This is the outer half of a toy robot's right leg, a visible armoured shell that closes over two moving links and carries one side of the ankle. Measured from the ankle's axis at the seam between the halves, the foot offers a 6.2 mm bearing hole, 4.4 mm deep, with its face 23.5 mm outboard; the foot swings 13 degrees each way and loads the hole with up to 65 N and 70 N along it, and two loose-ended 4 mm pins, 69 mm up and 10 mm ahead and behind, end 5.5 mm outboard, shift 2.2 mm up and down from there as the leg swings, and must not creep out. Around the bearing hole's raised face the foot reaches 22 mm outboard level with the axis, 24.1 mm at 12 mm below it and 26.4 mm at 21 mm below it, where the wider sole begins; the links reach 1.5 mm outboard. The inner half has sockets of 4.46 mm, 0.9 mm deep, and brings 2.6 mm tapping screws that reach 5.6 mm past the seam, at 9 mm up and 19.5 ahead, 12.5 up and 16.6 behind, and 55.3 up on the centre line; 100,000 a year.

A visible shell with bearings inside suits ABS, injection moulded with 1.6 mm walls between the raised panels and a straight pull out of the seam.

- The ankle peg stands on a 9 mm boss whose shoulder stops 0.15 mm short of the foot's face and takes the push along the axis. The peg is 5.9 mm at its tip and 4.4 mm long, cored to avoid a sink mark. With 65 N at its middle, about 2.3 mm from the shoulder, the stress is roughly 8 MPa.
- Two ribs, 1.1 mm thick at their edge, end 0.5 mm beyond the steel pins and keep them in.
- Three 5.3 mm bosses have 2.1 mm pilots for the screws. Each has a 4.3 mm spigot, 0.8 mm high, which enters a socket and lines up the seam before the screw bites.
- The skirt flares towards the floor, so the foot can swing inside it.
- Raised panels, louvres and a knee disc give the armour. All of them face the pull, so they need no extra tool parts. Solid behind them, the shell would be 3.4 mm thick at the long shin panel, 4.1 mm at the louvres and 4.2 mm at the knee pad, up to 2.6 times the plain wall, and these faces would sink and slow the moulding. So pockets inside, which draw out through the seam, leave 1.6 mm behind the shin panel, 2.3 mm at the louvres and 2 to 2.4 mm behind the knee guard, the knee pad and the calf panel. The louvres share the shin panel's pocket: their lines are 0.6 mm deep, and a deeper pocket would leave too little under them beside the ankle's boss.
- The ankle's boss stands 3.4 mm tall in that pocket. With 65 N on the peg, 5.7 mm from the shell, the moment is 0.37 N m and the stress in the shell round the boss roughly 20 MPa, about half of what ABS bears. The boss is a ring 2.9 mm thick round the peg's core, which alone can't prevent a sink mark, so a faint one can still show at the louvres' upper end.

CAD program (FreeCAD, mm):

```python
"""Right leg outer.

The seam is on z = 0, outboard is +z, and y is the height above the floor: the ankle's axis is at x = 0, y = 35.
It is drawn for the left leg, with ahead along -x, and mirrored at the end, so that ahead is +x in the result.
"""

import math
import FreeCAD as App
import Part
from FreeCAD import Vector

WALL = 1.6
DRAFT = 1.0  # degrees
BOSS_DRAFT = 0.6
PLAY = 0.15  # a side, between mouldings that run on each other
LEAD_IN = 0.3  # chamfer where one piece enters another
LAND = 0.6  # where a step crosses a steep face, its edge ends in a land so far under the skin
LINE_W, LINE_DEEP = 0.45, 0.3  # engraved panel lines
TALL = 48  # higher than any half shell
HIP_Z = 104
ANKLE_Z = 35
LEG_X, FOOT_X = 33, 36.5
THIGH = [(81, -14.5, 14.5, 11, 11.5, 3.2), (92, -15.5, 15.5, 12.3, 12.3, 3.2), (104, -16, 16, 13, 12.4, 3.2)]
THIGH_TOP = (12.3, 2)
THIGH_EDGE = [(-20, 84), (20, 84), (20, 120), (-20, 120)]
SHIN = [(9, -38, 35, 30, 24, 2.9), (24, -36, 33.5, 29.3, 23.2, 2.9), (37, -32, 29.5, 26.3, 21.5, 2.7), (49, -25.5, 23, 21.8, 20, 2.6), (60, -19.5, 17.5, 16.8, 18.5, 2.6), (71, -15, 14.4, 12, 14.6, 2.9), (79, -13.9, 13.9, 10.6, 12, 3.2), (90, -13.8, 13.8, 10, 9.5, 3.2)]
HEM = [(-45, 41.2), (-33, 38.7), [(-24, 33.2), (-15, 23)], (-8, 13), (8, 13), [(14, 23.5), (22, 33)], (36, 40.3), (36, 89), (-45, 89)]
KNEE_Z, KNEE_R, KNEE_OUT = 78.5, 6, 13.4
KNEE_NOTCHES = 6
KNEE_GUARD = [(-20, 83.3), (-6.8, 83.3), (-7.5, 74), (-5.5, 69), (-9.5, 66), (-24, 68)]
KNEE_PAD = [(-12, 74.5), (-24, 73), (-30, 57), (-17, 56)]
KNEE_PAD_FACE = [(-1, 76), (3.2, 76), (5.5, 68.5), (5.2, 63), (3, 54), (-1, 54)]  # seen from ahead
SHIN_BAND = [(-44, 40.4), (-33, 39.4), [(-24, 34), (-15, 23.9)], (-10, 16.9), (-10, 34), (-17, 43), (-25, 46.3), (-22.7, 51.5), (-40, 52.5)]
BAND_LINE, BAND_STEP = [(-24.5, 46.6), (-30.5, 38.4)], [(-22.4, 52), (-25, 46.1)]
SHIN_PLATE = [(-11, 37), (-20.5, 47.6), (-21, 53), (-34, 54), (-30, 59.5), (-19, 58), (-13, 51)]
BLADE = [(-2.5, 71.5), (-8.7, 38), (-8.7, 17), (-5, 12.6), (5, 12.6), (8.7, 17), (8.7, 38), (3, 71.5)]
BLADE_LINES = [[(-0.9, 69), (-5.6, 40)], [(1.3, 69), (5.6, 40)]]
VENT = [(-7.2, 34), (-7.2, 18), (-4.2, 14.5), (4.2, 14.5), (7.2, 18), (7.2, 34), (4.2, 38), (-4.2, 38)]
LOUVRES = [[(-5, z), (5, z)] for z in range(21, 35, 3)]
CALF, CALF_W = [(14, 58), (30, 58), (36, 41.5), (23, 41.5)], 7
THIGH_PLATE = [(-19, 95.5), (19, 95.5), (19, 109), (8, 112), (-8, 112), (-19, 109)]
THIGH_LINE = [(-19, 92.5), (19, 92.5)]
PILOT_D = 2.1
BOSS_D = 5.3
SPIGOT_D, SPIGOT_H = 4.3, 0.8  # each boss enters the other half and locates it
LEG_SCREWS = [(-19.5, 44), (16.6, 47.5), (0, 90.3)]
HIP_HUB_X = (11.5, 20.1)
LINK_OFFSET = 10
LINK_PIN_L = 26
HIP_PIN_X = HIP_HUB_X[0] + 1  # the upper pins are pressed in as far as this
ANKLE_PEG_D, ANKLE_BOSS_D, ANKLE_HALF, ANKLE_PEG_L = 6, 9, 20, 4.4


def running(gaps):
    """The running total of the gaps, from 0."""
    run = [0]
    for gap in gaps:
        run.append(run[-1] + gap)
    return run


def place_in(run, s):
    """The index of the last value in run that is not over s."""
    return sum(r <= s for r in run) - 1


def spline(points, start, end):
    """A cubic through points at parameters 0, 1, 2..., with the given derivatives at its ends."""
    first, last = points[0] + start / 3, points[-1] - end / 3
    inner = [p * 12 for p in points[1:-1]]
    inner[0] = inner[0] - first * 3
    inner[-1] = inner[-1] - last * 3
    count = len(inner)
    pivots = [7.0] + [8.0] * (count - 2) + [7.0]
    for k in range(1, count):
        f = 2 / pivots[k - 1]
        pivots[k] -= 2 * f
        inner[k] = inner[k] - inner[k - 1] * f
    inner[-1] = inner[-1] / pivots[-1]
    for k in reversed(range(count - 1)):
        inner[k] = (inner[k] - inner[k + 1] * 2) / pivots[k]
    curve = Part.BSplineCurve()
    knots = [float(k) for k in range(len(points))]
    curve.buildFromPolesMultsKnots([points[0], first, *inner, last, points[-1]], [4] + [1] * count + [4], knots, False, 3)
    return curve.toShape()


def enclosed(faces):
    """The solid within the faces."""
    skin = Part.makeCompound(faces)
    skin.sewShape()
    return Part.Solid(skin.Shells[0])


def arch(x0, y0, x1, y1, high, n0, n1, foot, draft=1.5 * DRAFT):
    """One section of a body: a superellipse from one edge of the seam to the other, leaning in by the draft."""
    mid, half = Vector(x0 + x1, y0 + y1, 0) / 2, Vector(x1 - x0, y1 - y0, 0) / 2
    lean, fine = min(math.tan(math.radians(draft)) * high / half.Length, 0.5), []
    for k in range(121):
        c, s = -math.cos(k * math.pi / 120), abs(math.sin(k * math.pi / 120)) * (k < 120)
        power = 2 / (n0 if c < 0 else n1)
        fine.append((math.copysign(abs(c) ** power, c) * (1 - lean * s ** power), s ** power))
    run = running(math.hypot((b[0] - a[0]) * half.Length, (b[1] - a[1]) * high) for a, b in zip(fine, fine[1:]))
    points = []
    for k in range(13):
        s = run[-1] * k / 12
        i = min(place_in(run, s), 119)
        across, up = [a + (b - a) * (s - run[i]) / (run[i + 1] - run[i]) for a, b in zip(fine[i], fine[i + 1])]
        points.append(mid + half * across + Vector(0, 0, (high - foot) * up + foot))
    ways = [(half * lean + Vector(0, 0, way * high)).normalize() * (run[-1] / 12) for way in (1, -1)]
    return spline(points, *ways)


def evened(rows, step):
    """Rows at even steps, on curves that pass through the given ones and never overshoot them."""
    steps = [max(math.dist(a[:2], b[:2]), math.dist(a[2:4], b[2:4]), abs(a[4] - b[4])) for a, b in zip(rows, rows[1:])]
    rates = [[(v - u) / h for u, v in zip(a, b)] for a, b, h in zip(rows, rows[1:], steps)]
    slopes = [rates[0], *([2 * p * q / (p + q) if p * q > 0 else 0 for p, q in zip(a, b)] for a, b in zip(rates, rates[1:])), rates[-1]]
    run, count, out = running(steps), max(round(sum(steps) / step), 9), []
    for i in range(count + 1):
        s = run[-1] * i / count
        k = min(place_in(run, s), len(steps) - 1)
        t, h = (s - run[k]) / steps[k], steps[k]
        out.append([(1 + 2 * t) * (1 - t) ** 2 * a + t * (1 - t) ** 2 * h * p + t * t * (3 - 2 * t) * b + t * t * (t - 1) * h * q for a, b, p, q in zip(rows[k], rows[k + 1], slopes[k], slopes[k + 1])])
    return out


def grown(rows, grow):
    """The rows of a body that lies so much further out."""
    out = []
    for k, row in enumerate(rows):
        before, after = rows[max(k - 1, 0)], rows[min(k + 1, len(rows) - 1)]
        across = Vector(row[2] - row[0], row[3] - row[1], 0).normalize()
        rails = [Vector(after[i] - before[i], after[i + 1] - before[i + 1], 0) for i in (0, 2)]
        a, b = [Vector(row[i], row[i + 1], 0) + across * (way * grow / max(across.cross(rail).Length / rail.Length, 0.4)) for i, way, rail in zip((0, 2), (-1, 1), rails)]
        rise = (after[4] - before[4]) / across.cross((rails[0] + rails[1]) / 2).Length
        out.append((a.x, a.y, b.x, b.y, row[4] + grow * min(math.hypot(1, rise), 2.5), *row[5:]))
    return out


def domed(rows, depth, roundness):
    """The rows with their last end closed over depth: roundness 2 is an ellipse, 1 a parabola."""
    a, b = Vector(*rows[-1][:2], 0), Vector(*rows[-1][2:4], 0)
    mid, way = (a + b) / 2, (b - a).cross(Vector(0, 0, 1)).normalize()
    way = way * math.copysign(1, way.dot(mid - Vector(rows[-2][0] + rows[-2][2], rows[-2][1] + rows[-2][3], 0) / 2))
    for f in (0.97, 0.9, 0.78, 0.62, 0.45, 0.3, 0.16):
        p, q = [mid + (edge - mid) * f + way * (depth * (1 - f * f) ** (1 / roundness)) for edge in (a, b)]
        rows = rows + [(p.x, p.y, q.x, q.y, rows[-1][4] * f / (math.dist(rows[-1][:2], rows[-1][2:4]) / (b - a).Length), *rows[-1][5:])]
    return rows


def all_rows(rows, grow, end):
    rows = grown([(*r, r[5]) for r in rows], grow)
    return domed(rows, end[0] + grow, end[1]) if end else rows


def hull(rows, grow=0.0, end=None):
    """A smooth half body over the seam through rows (x0, y0, x1, y1, depth, fullness). A room (grow under 0) reaches a little past the seam."""
    foot = min(grow, 0) / 8
    arches = [arch(*row, foot) for row in evened(all_rows(rows, grow, end), 3 if end else 4.5)]
    skin = Part.makeLoft([Part.Wire([edge]) for edge in arches], False, False, False, 8).Faces[0]
    rails = [edge for edge in skin.Edges if abs(edge.CenterOfMass.z - foot) < 1e-3]
    ends = [edge for edge in skin.Edges if abs(edge.CenterOfMass.z - foot) >= 1e-3]
    chords = [Part.makeLine(edge.Vertexes[0].Point, edge.Vertexes[-1].Point) for edge in ends]
    caps = [Part.Face(Part.Wire([edge, chord])) for edge, chord in zip(ends, chords)]
    floor = Part.Face(Part.Wire([rails[0], chords[0], rails[1], chords[1]]))
    return enclosed([skin, *caps, floor])


def box(x0, y0, x1, y1):
    return [(x0, y0), (x1, y0), (x1, y1), (x0, y1)]


def moved_out(points, by, closed=True):
    """The corners of a line drawn so far to its right."""
    out = []
    for k, p in enumerate(points):
        ways = [(b - a).normalize() for a, b, there in ((points[k - 1], p, closed or k), (p, points[(k + 1) % len(points)], closed or k < len(points) - 1)) if there]
        mitre = (ways[0] + ways[-1]) / (1 + ways[0].dot(ways[-1]))
        out.append(p + Vector(mitre.y, -mitre.x, 0) * by)
    return out


def drawn(run):
    """A line between two points, or a smooth curve through more."""
    if len(run) == 2:
        return Part.makeLine(*run)
    curve = Part.BSplineCurve()
    curve.interpolate(run)
    return curve.toShape()


def prism(outline, grow=0.0, low=-1.0, high=TALL, draft=DRAFT):
    """The outline, true on the seam, drawn along the pull. It narrows upward by draft, or widens if that is negative."""
    marked = [(Vector(*q, 0), isinstance(p, list)) for p in outline for q in (p if isinstance(p, list) else [p])]
    if sum(a.cross(b).z for (a, _), (b, _) in zip(marked, marked[1:] + marked[:1])) < 0:
        marked.reverse()
    corners = [k for k, (_, smooth) in enumerate(marked) if not smooth]
    rims = []
    for z in (low, high):
        ring = 2 * [p + Vector(0, 0, z) for p in moved_out([p for p, _ in marked], grow - z * math.tan(math.radians(draft)))]
        rims.append([ring[a:b + 1] for a, b in zip(corners, corners[1:] + [corners[0] + len(marked)])])
    faces = [Part.Face(Part.Wire([drawn(run) for run in rim])) for rim in rims]
    for a, b in zip(*rims):
        if len(a) == 2:
            faces.append(Part.Face(Part.makePolygon([a[0], a[1], b[1], b[0], a[0]])))
        else:
            faces.append(Part.makeRuledSurface(drawn(a), drawn(b)))
    return enclosed(faces)


def plates(body, *outlines, high=TALL):
    """Raised panels: the parts of a grown body that lie within the outlines."""
    return [solid for outline in outlines for solid in body.common(prism(outline, high=high)).Solids]


def lines(body, *paths):
    """Cutters for panel lines, down to a shrunk body."""
    cutters = []
    for path in paths:
        points = [Vector(*p, 0) for p in path]
        strip = moved_out(points, LINE_W / 2, False) + moved_out(points, -LINE_W / 2, False)[::-1]
        cutters += prism([(p.x, p.y) for p in strip], low=-0.02, draft=-BOSS_DRAFT).cut(body).Solids
    return cutters


def ledge(body, start, end, width=2.5):
    """Cutter for a step on a steep face. Its floor runs level from a line on a shrunk body out to the right, so that no feather edge is left."""
    start, end = Vector(*start, 0), Vector(*end, 0)
    out, sections = (end - start).normalize().cross(Vector(0, 0, 1)), []
    for k in range(5):
        at = start + (end - start) * (k / 4)
        upright = Part.makeLine(at - Vector(0, 0, 1), at + Vector(0, 0, TALL))
        foot = max((v.Point for v in body.common(upright).Vertexes), key=lambda p: p.z)
        rise = Vector(0, 0, 3 * width)
        sections.append(Part.makePolygon([foot, foot + out * width, foot + out * width + rise, foot + rise - out * (rise.z * math.tan(math.radians(DRAFT))), foot]))
    return Part.makeLoft(sections, True, False, False, 8)


def post(at, d, low, high, draft=0.0):
    """A round post or hole along the pull, d across at its lower end."""
    base, change = Vector(*at, low), (high - low) * math.tan(math.radians(draft))
    return Part.makeCone(d / 2, d / 2 - change, high - low, base) if draft else Part.makeCylinder(d / 2, high - low, base)


def pointed(solid, end=-1, size=LEAD_IN):
    """A post with a lead-in on its upper end, or with end 0 on its lower one."""
    z = sorted(edge.CenterOfMass.z for edge in solid.Edges)[end]
    return solid.makeChamfer(size, [edge for edge in solid.Edges if abs(edge.CenterOfMass.z - z) < 1e-3])


def one_side(rows):
    return [(front, y, back, y, out, n) for y, front, back, out, _, n in rows]


def thigh_body(grow=0.0):
    return hull(one_side(THIGH), grow, end=THIGH_TOP)


def shin_body(grow=0.0):
    return hull(one_side(SHIN), grow)


def leg_body(grow=0.0):
    knee = post((0, KNEE_Z), 2 * (KNEE_R + grow), 5, KNEE_OUT + grow, 2 * DRAFT)
    shin = shin_body(grow)
    if grow == 0:
        shin = shin.common(prism(HEM))
        knee = pointed(knee, size=0.8)
    thigh = thigh_body(grow).common(prism(THIGH_EDGE, grow))
    return shin.fuse(thigh).fuse(knee)


def knee_pad_body(grow):
    """The part of a grown shin that lies within the knee pad, seen from ahead."""
    return shin_body(grow).common(prism(KNEE_PAD_FACE, draft=0).rotated(Vector(0, 0, 0), Vector(0, 1, 0), -90))


def leg_skin():
    skin = leg_body()
    step = ledge(shin_body(0.9 - LAND), *BAND_STEP)
    skin = skin.fuse([band.cut(step) for band in plates(shin_body(0.9), SHIN_BAND)])
    skin = skin.fuse(plates(shin_body(0.5), SHIN_PLATE) + plates(shin_body(1.3), KNEE_GUARD))
    skin = skin.fuse(plates(knee_pad_body(2.6), KNEE_PAD) + plates(shin_body(2), CALF, high=CALF_W))
    skin = skin.fuse(plates(shin_body(1.8), BLADE) + plates(thigh_body(0.4), THIGH_PLATE))
    skin = skin.fuse(plates(shin_body(2.5), VENT))
    skin = skin.cut(lines(shin_body(1.9), *LOUVRES) + lines(shin_body(1.8 - LINE_DEEP), *BLADE_LINES))
    skin = skin.cut(lines(thigh_body(-LINE_DEEP), THIGH_LINE) + [ledge(shin_body(0.9 - LINE_DEEP), *BAND_LINE)])
    face = KNEE_OUT
    skin = skin.cut(post((0, KNEE_Z), KNEE_R + 1, face - 0.4, face + 1).cut(post((0, KNEE_Z), 2.5, 0, face)))
    notches = []
    for k in range(KNEE_NOTCHES):
        notch = Part.makeBox(2.2, 1.2, 1, Vector(KNEE_R - 0.8 - 1.1, -0.6, 0))
        notch.rotate(Vector(0, 0, 0), Vector(0, 0, 1), k * 360 / KNEE_NOTCHES)
        notch.translate(Vector(0, KNEE_Z, face - 0.6))
        notches.append(notch)
    return skin.cut(notches)


def pilot(at, d=PILOT_D, low=-1):
    """A drafted hole for a tapping screw, d across where the thread is half in."""
    return post(at, d + 0.1, low - 1, TALL + 1, BOSS_DRAFT)


def bosses(places, low=-1):
    """Screw bosses, to be taken out of a shell's room."""
    return [post(at, BOSS_D, low, TALL, -BOSS_DRAFT).cut(pilot(at)) for at in places]


def spigots(places):
    return [pointed(post(at, SPIGOT_D, -SPIGOT_H, 0.5, -DRAFT), 0) for at in places]


def shell(skin, room, ribs):
    """A skin hollowed by its room, with the ribs and bosses left standing in it."""
    return skin.cut(room[0].fuse(room[1:]).cut(ribs))


def rib(x0, y0, x1, y1, low=-1.0):
    """A rib that thickens toward the shell it hangs from."""
    return prism(box(x0, y0, x1, y1), low=low, draft=-BOSS_DRAFT)


LINK_PINS = [(way * LINK_OFFSET, 0) for way in (-1, 1)]  # about the hip's or the ankle's axis


def panel_pockets():
    """Pockets that the outer half's room gains behind its thick panels. They draw out through the seam."""
    pockets = [shin_body(grow).common(prism(outline, -WALL)) for outline, grow in ((KNEE_GUARD, -0.7), (BLADE, 0.2))]  # the blade's serves the vent too
    pad = plates(knee_pad_body(0.6), box(-30, 59, -10, 72.2))
    calf = plates(shin_body(-0.1), box(15, 43.1, 40, 56.4), high=CALF_W)
    return pockets + [solid.translated(Vector(0, 0, -WALL)) for solid in pad + calf]  # these two end a wall short of their panels' outboard edges


def leg_half():
    ribs = bosses(LEG_SCREWS)
    shoulder, ankle = ANKLE_HALF + PLAY + FOOT_X - LEG_X, (0, ANKLE_Z)
    peg = pointed(post(ankle, ANKLE_PEG_D - 0.1, shoulder - ANKLE_PEG_L, shoulder + 1, -BOSS_DRAFT), 0)
    ribs.append(post(ankle, ANKLE_BOSS_D, shoulder, TALL, -BOSS_DRAFT).fuse(peg).cut(post(ankle, ANKLE_PEG_D - 2.2, 0, TALL + 1, BOSS_DRAFT)))
    # keep the links' pins in
    ribs += [rib(y - 0.5, HIP_Z - 4, y + 0.5, HIP_Z + 4, low=HIP_PIN_X + LINK_PIN_L + 0.5 - LEG_X) for y, _ in LINK_PINS]
    room = [leg_body(-WALL), *panel_pockets()]
    room += [post(at, PILOT_D + 1, -1, 1) for at in LEG_SCREWS]  # the pilot holes run on through the spigots
    return shell(leg_skin().fuse(spigots(LEG_SCREWS)), room, ribs)


def make_left_leg_outer():
    return leg_half().removeSplitter()


piece = make_left_leg_outer()

result = piece.mirror(Vector(0, 0, 0), Vector(1, 0, 0))
Part.show(result)
```
